Joins a press unit's neck to its screw housing; 400 a year, oily shop air. Datum: housing joint z = 0, forward positive, ram axis x = y = 0.

- Neck at z = 48: 88 wide, 82 mm pilot bore. A sensor collar in it, 3 mm deep, must be clamped. M8 threads at (±35, ±32).
- Housing: x −44 to 54, 90 high; covers the M8 positions at +35 only. M6 tie rods at (±21, ±34); 5 mm dowels at (42, −17), (−36, 0); 3 mm rail dowels at (−11.5, 34), (11.5, −34).
- Inside: 30.8 mm screw; turning nut, 60 mm from z = 9, screw heads to 75 mm from z = 20, flange 76 mm from 24 to 34, then its sleeve, also 76 mm, to 49. Its nipple needs access from +x at z = 29.
- Sensor lead: radius 44.5, 29° from +x toward +y.
- Loads: 25 kN rearward from the collar; 35 kN forward from a 50/34 mm buffer ring on the rear; 35 kN rearward through the four tie rods, when the ram meets the buffer at the housing's far end.

The buffer decides the material. Between it and the nut there is room for a 7 mm web; outside the buffer's seat it is 8 mm. Taken as a cantilever from the 63 mm bore, 35 kN bends it to about 175 MPa: too much for cast aluminium, within reach of ductile iron. Sand casting forms the flare from the narrow neck to the wider housing.

The bore steps from 34 for the screw to 63 and 77 round the nut. The 77 bore starts at z = 18.5, because it would cut into the tie-rod threads; their drilled holes end at 17.

The spigot is 3.04 long, 0.04 more than the free depth, so it nips the collar. The M8 heads under the housing are sunk 8.5; the other two stay on the surface. The holes for the 5 mm dowels are 4.98 for a press fit. An M10 × 1 plug hole at z = 29 gives access to the nipple.

CAD program (FreeCAD, mm):

```python
"""Sensor flange."""

import math
import FreeCAD as App
import Part
from FreeCAD import Vector

DRAFT = 1
LEAD_IN = 0.5
EDGE_BREAK = 0.4  # on cut edges that a hand meets
PITCH = {3: 0.5, 4: 0.7, 5: 0.8, 6: 1, 8: 1.25, 10: 1.5}
CLEARANCE_HOLE = {3: 3.4, 4: 4.5, 5: 5.5, 6: 6.6, 8: 9, 10: 11}
COUNTERBORE = {4: 8, 5: 10, 6: 11, 8: 14}
TAP_RUN_OUT = 3  # pitches drilled beyond a thread
PRESS = 0.02  # interference of pins, and of bearing seats from 40 up, m5
CASE_HEIGHT = 94
NECK_AT = -107
NECK_WIDTH = 92
NECK_HEIGHT = 91
NECK_CORNER = 13
NECK_PAD = 64
FLANGE_PILOT = 82
FLANGE_SCREWS_NEAR, FLANGE_SCREWS_FAR = [(-35, 32), (-35, -32)], [(35, 32), (35, -32)]
DOWEL_HOLE = 9
NUT_AT = -146
NUT_FLANGE_Z = 15
NUT_FLANGE = 10
SLEEVE_AT = NUT_AT + NUT_FLANGE_Z + NUT_FLANGE
LOAD_RING_AT = -104
COLLAR_NIP = 0.04
LEAD_R, LEAD_TURN, LEAD_SLOT = 44.5, 29, (6, 33)  # the lead lies in an open slot of the neck, and passes a hole of the flange
PLUG_THREAD = 10
PLUG_SEAT = 17
FLANGE_PLUG_X, FLANGE_PLUG_SINK = 47, 5
BUFFER_SEAT = (50.2, 1)
FLANGE_AT, FLANGE_COLLAR = -155, 9
FLANGE_LENGTH = NECK_AT - FLANGE_AT
FLANGE_FLARE, FLANGE_SPIGOT = 10, LOAD_RING_AT - NECK_AT + COLLAR_NIP
FLANGE_BORE = [(*BUFFER_SEAT, 0), (34, 7), (63, 10.5), (77, 32.5 + COLLAR_NIP, 0.3)]
FLANGE_SINK, TIE_THREAD = 8.5, 14
TIE_RODS = [(i * 21, j * 34) for i, j in ((1, 1), (-1, 1), (-1, -1), (1, -1))]
HOUSING_DOWELS, HOUSING_DOWEL = [(42, -17), (-36, 0)], (5, 16)
RAIL = (30, 14)
RAIL_Y = 27
RAIL_SCREW_X = -11.5
RAIL_DOWEL = (3, 16)  # holds the guide rail's front end in the flange
UP = Vector(0, 0, 1)


def length_of(steps):
    return sum(step[1] for step in steps)


def contour(steps, inside=False):
    """The corners (diameter, z) of a stepped shaft or bore, with a lead-in on each edge that stands out."""
    points, z, way = [], 0, -1 if inside else 1
    for k, (d, length, *edge) in enumerate(steps):
        lead = edge[0] if edge else LEAD_IN
        before, after = (lead if not 0 <= n < len(steps) or way * (d - steps[n][0]) > 2 * lead else 0 for n in (k - 1, k + 1))
        points += [(d - 2 * way * before, z), (d, z + before)] if before else [(d, z)]
        z += length
        points += [(d, z - after), (d - 2 * way * after, z)] if after else [(d, z)]
    return points


def on_axis(points):
    """A half section through corners (diameter, z), revolved about z."""
    corners = [Vector(d / 2, 0, z) for d, z in points]
    return Part.Face(Part.makePolygon(corners + corners[:1])).revolve(Vector(0, 0, 0), UP, 360)


def turned(outside):
    return on_axis(contour(outside) + [(0, length_of(outside)), (0, 0)])


def bored(steps):
    """A stepped bore."""
    return on_axis([(0, 0), *contour(steps, True), (0, length_of(steps))])


def polar(radius, angle):
    return radius * math.cos(math.radians(angle)), radius * math.sin(math.radians(angle))


def back(spots):
    """Places on the face that looks toward -z."""
    return [Vector(x, y, 0) for x, y in spots]


def drilled(place, d, depth, direction=UP):
    return Part.makeCylinder(d / 2, depth, place, direction)


def countersunk(place, d):
    return Part.makeCone(d / 2, 0, d / 2, place, UP)


def tapped(place, d, depth):
    return [drilled(place, d, depth), drilled(place, d - PITCH[d], depth + TAP_RUN_OUT * PITCH[d])]


def counterbored(place, d, sink, depth):
    return [drilled(place, COUNTERBORE[d], sink), drilled(place, CLEARANCE_HOLE[d], depth)]


def slope(depth, draft=DRAFT):
    return depth * math.tan(math.radians(draft))


FLANGE_PLUG_FACE = Vector(FLANGE_PLUG_X + FLANGE_PLUG_SINK, 0, SLEEVE_AT - NUT_FLANGE / 2 - FLANGE_AT)
RAIL_DOWELS = [(side * RAIL_SCREW_X, side * (RAIL_Y + RAIL[1] / 2)) for side in (1, -1)]


def outline(z, flare, less, ease):
    """The rounded section of the casting, with a pad above and below. The corner at -x, +y is larger by ease."""
    w, h = (NECK_WIDTH + flare) / 2 - less, NECK_HEIGHT / 2 - less
    pad_w, pad_h = (NECK_PAD + flare) / 2 - less, CASE_HEIGHT / 2 - less
    r = NECK_CORNER - less
    c = r * (1 - math.sqrt(0.5))
    eased_r = r + ease
    eased_c = eased_r * (1 - math.sqrt(0.5))

    def at(x, y):
        return Vector(flare / 2 + x, y, z)

    def lines(*corners):
        """Straight edges through the corners, each drawn toward +x or +y."""
        return [Part.makeLine(at(*min(a, b)), at(*max(a, b))) for a, b in zip(corners, corners[1:])]

    def arc(start, middle, end):
        return [Part.Arc(at(*start), at(*middle), at(*end)).toShape()]

    edges = lines((r - w, -h), (-pad_w, -h), (-pad_w, -pad_h), (pad_w, -pad_h), (pad_w, -h), (w - r, -h))
    edges += arc((w, r - h), (w - c, c - h), (w - r, -h))
    edges += lines((w, r - h), (w, h - r))
    edges += arc((w - r, h), (w - c, h - c), (w, h - r))
    edges += lines((w - r, h), (pad_w, h), (pad_w, pad_h), (-pad_w, pad_h), (-pad_w, h), (eased_r - w, h))
    edges += arc((-w, h - eased_r), (eased_c - w, h - eased_c), (eased_r - w, h))
    edges += lines((-w, h - eased_r), (-w, r - h))
    edges += arc((-w, r - h), (c - w, c - h), (r - w, -h))
    return Part.Wire(edges)


def flange_body():
    """The casting without its bores: its draft runs the other way from the neck's, and toward the housing it flares to +x."""
    # a hair of ease at the collar keeps the faces at that corner ruled
    rows = [(0, FLANGE_FLARE, 0), (FLANGE_COLLAR, FLANGE_FLARE, 0.0001), (FLANGE_LENGTH, 0, 0)]
    return Part.makeLoft([outline(z, flare, slope(z - FLANGE_LENGTH - NECK_AT), ease) for z, flare, ease in rows], True, True)


flange = flange_body()
flange = flange.makeChamfer(EDGE_BREAK, [e for e in flange.Edges if e.BoundBox.ZMax < 0.01])
spigot = turned([(FLANGE_PILOT - 0.03, FLANGE_SPIGOT + 1)])
flange = flange.fuse(spigot.translated(Vector(0, 0, FLANGE_LENGTH - 1))).removeSplitter()

cuts = [bored(FLANGE_BORE)]
for place in back(FLANGE_SCREWS_NEAR):
    cuts.append(drilled(place, CLEARANCE_HOLE[8], FLANGE_LENGTH))
for place in back(FLANGE_SCREWS_FAR):
    cuts += counterbored(place, 8, FLANGE_SINK, FLANGE_LENGTH)
for place in back(TIE_RODS):
    cuts += tapped(place, 6, TIE_THREAD)
for place in back(HOUSING_DOWELS):
    cuts.append(drilled(place, HOUSING_DOWEL[0] - PRESS, DOWEL_HOLE))
for place in back(RAIL_DOWELS):
    cuts.append(drilled(place, RAIL_DOWEL[0], DOWEL_HOLE))
    cuts.append(countersunk(place, RAIL_DOWEL[0] + 2 * LEAD_IN))
for place in back([polar(LEAD_R, LEAD_TURN)]):
    cuts.append(drilled(place, LEAD_SLOT[0], FLANGE_LENGTH))
cuts.append(drilled(FLANGE_PLUG_FACE, PLUG_SEAT, FLANGE_PLUG_SINK, Vector(-1, 0, 0)))
cuts.append(drilled(FLANGE_PLUG_FACE, PLUG_THREAD, FLANGE_PLUG_X, Vector(-1, 0, 0)))
for tool in cuts:
    flange = flange.cut(tool)

result = flange
Part.show(result)
```
